Front half of a toy figure's torso. Origin: on the deck under the torso's middle; the figure looks along −y, z is up.

- Meets the back half at y = 0. Its screws arrive from behind at (x, z) = (±19.8, 12.5) and (±15.4, 25), at y = −7.
- Deck: one screw from below at (0, −16.2); a cable rim 26.2 × 19.2 mm, 1.5 high, centred at y = −3.5.
- Neck: 14 mm round at y = 3.5, in a groove from z = 29.6 to 32.3. It brings 50 N down.
- Arms: 7 mm pegs at y = 0, z = 27.4, held between |x| = 21.25 and 28.85. A hand takes 20 N sideways, 35 mm ahead of the peg. Above and below each peg the back half has a prong at |x| = 21.5 to 22.9, from 3.65 to 8 mm off the peg's axis, that reaches forward to y = −4.
- Chest board at y = −17.4 with screws at (±10, 22.8), and a 1.2 mm plate before it.
- Openings for three 8.2 mm tubes (x = 0, ±10; z = 15.5) and a 7.6 mm button (z = 25.1), whose 9 mm flange stops at y = −24.4 and which has a 1.2 mm key at +x.
- 100,000 a year.

Neck and arms have to be trapped without fasteners of their own, so this half carries half of each bearing, open towards the back. It is moulded in ABS with a 1.5 mm wall at the belly and a thicker one at the chest, drawn forward; one slide forms the flat foot and its screw hole.

The hand's 20 N is the hard case. It gives 700 N mm at the shoulder, and the peg's two seats are only 5.6 mm apart, so each takes 125 N. The 1.4 mm inner seat is cut back to y = −2 between the back's prongs and holds 6 mm of the peg's width, so that is about 15 MPa. A web 1.1 mm thick runs from this seat towards the outer one to brace it.

A 2.2 mm shelf lies in the neck's groove and shares the 50 N with the back half. Bosses of about 4 mm receive the screws of the back and the board. A block at the foot takes the deck's screw.

A ring behind the button's hole stops its flange, and a keyway sets its angle. The chest stands 1.3 mm proud of the belly in front, as a plate with a clear edge. The hollow behind it follows the belly, so the chest's wall is 2.8 mm in front and 2.1 mm at the sides, and it sets the cooling time.

CAD program (CadQuery, mm):

```python
"""Torso front."""

import math
import cadquery as cq

WALL, DRAFT, FINE_DRAFT = 1.5, 1.0, 0.6
PILOT = 1.6
BOSS = 4.2
HATCH, HATCH_Y, HATCH_RIM = (24, 17), -3.5, 1.1  # cable way under the torso
DECK_SCREWS = [(0, -16.2), (0, 15.5)]
BELLY = [(0, 18.5, 18.2, 18.5, 2.3), (2.5, 22, 21.5, 22, 2.3), (6.5, 25.1, 24.4, 25.4, 2.4), (12, 27.4, 26.5, 27.8, 2.4), (18, 28.3, 27.3, 28.8, 2.4),
         (25, 27.9, 26.6, 28.4, 2.4), (32, 26.7, 25.3, 27.1, 2.4), (39, 24.9, 23.7, 25.1, 2.4), (47, 22.2, 21.4, 22.3, 2.4)]
CHEST_STEP = (0.6, 1.3, 0.5)  # how far the chest stands out at the sides, in front and behind
BIB = [(10.4, 6.6), (15.5, 14.4), (21, 16.8), (34, 17.8)]
RIM_AT, RIM_SLOPE, RIM_ROUND = 39.7, 12.5, 0.9
FLANK_MARKS, FLANK_MARK = [(22.4, 21), (24, 22)], (4, 0.9, 0.4)
SENSOR_Z = 15.5
SENSOR_PITCH = 10
SENSOR_D = 8.2
SENSORS = [(k * SENSOR_PITCH, SENSOR_Z) for k in (-1, 0, 1)]
BUTTON_Z = 25.1
BUTTON_D = 7.6
BUTTON_SEAT = -24.4
BUTTON_FLANGE = 9
BUTTON_KEY = (1.2, 1.8)
CHEST_Y, CHEST_SCREWS = -17.4, [(10, 22.8), (-10, 22.8)]
TORSO_SCREWS, TORSO_MEET = [(19.8, 12.5), (-19.8, 12.5), (15.4, 25), (-15.4, 25)], -8
FOOT_BLOCK = (4.2, 5.2)
NECK_Y = 3.5
NECK_GROOVE = 14
SHELF_W, SHELF_Z, SHELF_T = (36, 26), 31.1, 2.2  # widths in front and behind
SHOULDER_Z = 27.4
PEG_D = 7
BEARING_X = (21.5, 22.9)
BEARING_H = 16
SHOULDER_BOSS = 10
SHOULDER_X = 28.7
FORK_L = 4
X, Y, Z = cq.Vector(1, 0, 0), cq.Vector(0, 1, 0), cq.Vector(0, 0, 1)


def slope(degrees):
    return math.tan(math.radians(degrees))


def polar(radius, degrees):
    return radius * math.cos(math.radians(degrees)), radius * math.sin(math.radians(degrees))


def both_sides(half):
    """A closed outline from its right half."""
    return [*half, *((-u, v) for u, v in reversed(half) if u)]


def joined(bodies):
    return cq.Workplane().newObject(bodies).combine()


def block(plane, depth):
    """All the space on one side of the plane."""
    return cq.Workplane(plane).rect(200, 200).extrude(depth)


def post(at, way, d, length, draft=FINE_DRAFT):
    """A boss or a hole, d across at its start, that widens by the draft along its way."""
    at = cq.Vector(*at)
    if draft:
        return cq.Solid.makeCone(d / 2, d / 2 + length * slope(draft), length, at, way)
    return cq.Solid.makeCylinder(d / 2, length, at, way)


def pilot(at, way, depth):
    """The cored hole for a tapping screw, which narrows on its way in."""
    return post(at, way, PILOT + 0.1, depth, -FINE_DRAFT)


def rib(y, at, size, length, draft=FINE_DRAFT):
    """A rib or a notch with that size on the front plane at y, that widens by the draft along its signed length."""
    grow = 2 * abs(length) * slope(draft)
    return (
        cq.Workplane("XZ", origin=(at[0], y, at[1]))
        .rect(*size)
        .workplane(offset=length)
        .rect(size[0] + grow, size[1] + grow)
        .loft(ruled=True)
        .val()
    )


def oval(z, half, low, high, full, start=97.5):
    """A section that is an ellipse at fullness 2 and squarer above."""
    points = []
    for k in range(24):
        u, v = polar(1, start + 15 * k)
        r = (abs(u) ** full + abs(v) ** full) ** (-1 / full)
        points.append(cq.Vector(half * r * u, (high if v > 0 else low) * r * v, z))
    return cq.Wire.assembleEdges([cq.Edge.makeSpline(points, periodic=True, parameters=list(range(25)))])


def inset_rows(rows, inset, sizes, flat=(False, False)):
    """The rows of a surface that lies inset under the given one; a flat end moves in by the inset too."""
    out = []
    for k, row in enumerate(rows):
        a, b = rows[max(k - 1, 0)], rows[min(k + 1, len(rows) - 1)]
        lean = math.atan2(b[1] - a[1], b[0] - a[0])
        end = (k == 0) - (k == len(rows) - 1)
        if end and not flat[end < 0]:
            along, radial = 0, inset / math.cos(lean)
        elif end:
            along, radial = end * inset, inset * (1 - abs(math.sin(lean))) / math.cos(lean)
        else:
            along, radial = inset * math.sin(lean), inset * math.cos(lean)
        out.append((row[0] + along, *(v - radial for v in row[1:1 + sizes]), *row[1 + sizes:]))
    return out


def hatch(z, grow, height):
    return (
        cq.Workplane("XY", origin=(0, HATCH_Y, z))
        .rect(HATCH[0] + 2 * grow, HATCH[1] + 2 * grow)
        .extrude(height)
        .edges("|Z")
        .fillet(4 + grow)
    )


def torso_form(inset, step=(0, 0, 0)):
    rows = [(z, half + step[0], front + step[1], back + step[2], full) for z, half, front, back, full in BELLY]
    return cq.Solid.makeLoft([oval(*row) for row in inset_rows(rows, inset, 3, (True, False))])


def chest_form():
    rim_plane = cq.Plane(origin=(0, 0, RIM_AT), xDir=(1, 0, 0), normal=(0, -slope(RIM_SLOPE), 1))
    return (
        cq.Workplane(obj=torso_form(0, CHEST_STEP))
        .intersect(block(rim_plane, -100))
        .faces(">Z")
        .edges()
        .fillet(RIM_ROUND)
    )


def torso_shell():
    """The chest plate laps over the belly."""
    line = [(x, z - 0.6) for x, z in BIB]
    points = [cq.Vector(x, 0, z) for x, z in both_sides([*line, (line[-1][0], 60)])]
    outline = cq.Face.makeFromWires(cq.Wire.makePolygon(points, close=True))
    outline = outline.fillet2D(2.5, outline.Vertices())
    bib = cq.Solid.extrudeLinear(outline, cq.Vector(0, -35, 35 * slope(1.5)))
    belly_top = cq.Plane(origin=(0, 0, BIB[-1][1] + 3), xDir=(1, 0, 0), normal=(0, 0, 1))
    belly = cq.Workplane(obj=torso_form(0)).intersect(block(belly_top, -100))
    return (
        cq.Workplane(obj=bib)
        .intersect(chest_form())
        .union(belly)
        .cut(cq.Workplane(obj=torso_form(WALL)))
        .intersect(block("XZ", 100))
    )


def torso_ribs():
    """The neck's shelf, the shoulders' inner seats, the floor and its screw block"""
    reach, screw_y = 32, DECK_SCREWS[0][1]
    ribs = [rib(NECK_Y, (0, SHELF_Z), (SHELF_W[0], SHELF_T), reach), rib(0, (0, 1), (44, 1.2), reach)]
    ribs += [rib(0, (s * sum(BEARING_X) / 2, SHOULDER_Z), (BEARING_X[1] - BEARING_X[0], BEARING_H), reach) for s in (1, -1)]
    return ribs + [rib(screw_y + 2.8, (0, FOOT_BLOCK[1] / 2), FOOT_BLOCK, reach / 2)]


def shoulder_bosses():
    bosses = [post((s * SHOULDER_X, 0, SHOULDER_Z), X * -s, SHOULDER_BOSS, 1.8, 0) for s in (1, -1)]
    return joined(bosses).intersect(block("XZ", 100))


def shoulder_bores():
    return [post((s * (BEARING_X[0] - 0.5), 0, SHOULDER_Z), X * s, PEG_D + 0.25, 9, 0) for s in (1, -1)]


def foot_pilot():
    return pilot((*DECK_SCREWS[0], -0.1), Z, FOOT_BLOCK[1] + 0.4)


def chest_openings():
    return [post((x, -23, z), -Y, SENSOR_D + 0.05, 8) for x, z in SENSORS] + [post((0, BUTTON_SEAT, BUTTON_Z), -Y, BUTTON_D + 0.3, 6)]


def button_keyway():
    """The button's slanted face stays in line with the chest"""
    return rib(BUTTON_SEAT, (BUTTON_D / 2 + 0.5, BUTTON_Z), (3, BUTTON_KEY[0] + 0.3), BUTTON_KEY[1] + 0.2, 0)


def shoulder_forks(play=0):
    """Prongs on the back's inner seats, which hold the arms upright while the torso is open"""
    high = (BEARING_H - PEG_D - 0.3) / 2
    size = (BEARING_X[1] - BEARING_X[0] + 8 * play, high + 2 * play)
    return [rib(0.01, (s * sum(BEARING_X) / 2, SHOULDER_Z + up * (BEARING_H - high) / 2), size, FORK_L + play, -FINE_DRAFT) for s in (1, -1) for up in (1, -1)]


webs = [rib(0, (s * (BEARING_X[1] + 2.4), SHOULDER_Z), (5.4, 1.1), 20) for s in (1, -1)]  # webs brace the shoulders' seats
fork_room = shoulder_forks(0.15) + [rib(-FORK_L / 2, (s * sum(BEARING_X) / 2, SHOULDER_Z), (3, BEARING_H), -FORK_L) for s in (1, -1)]
screw_posts = [post((x, TORSO_MEET + 1, z), -Y, BOSS - 0.1, 25, DRAFT) for x, z in TORSO_SCREWS] + [post((x, CHEST_Y - 1.2, z), -Y, BOSS, 12) for x, z in CHEST_SCREWS]
button_post = post((0, BUTTON_SEAT, BUTTON_Z), -Y, BUTTON_FLANGE + 1.2, 5)
pilots = [pilot((x, TORSO_MEET + 1, z), -Y, 11.5) for x, z in TORSO_SCREWS] + [pilot((x, CHEST_Y - 1.2, z), -Y, 6.6) for x, z in CHEST_SCREWS]
neck_bore = post((0, NECK_Y, SHELF_Z - 2), Z, NECK_GROOVE + 0.3, 4, 0)

torso = (
    joined(torso_ribs() + webs)
    .cut(joined(fork_room))
    .union(joined(screw_posts))
    .union(button_post)
    .intersect(cq.Workplane(obj=torso_form(WALL / 2)))
    .union(torso_shell())
    .union(shoulder_bosses())
    .cut(joined([*shoulder_bores(), foot_pilot(), neck_bore]))
    .cut(hatch(-1, HATCH_RIM + 0.15, 4))
    .cut(joined(pilots))
    .cut(joined([*chest_openings(), button_keyway()]))
)

mark_floor = cq.Workplane(obj=torso_form(FLANK_MARK[2], CHEST_STEP))
for s in (1, -1):
    marks = (
        cq.Workplane("XZ", origin=(0, -10, 0))
        .pushPoints([(s * x, z) for x, z in FLANK_MARKS])
        .slot2D(*FLANK_MARK[:2], 90 + s * 18)
        .extrude(20)
        .cut(mark_floor)
    )
    torso = torso.cut(marks)

result = torso
```
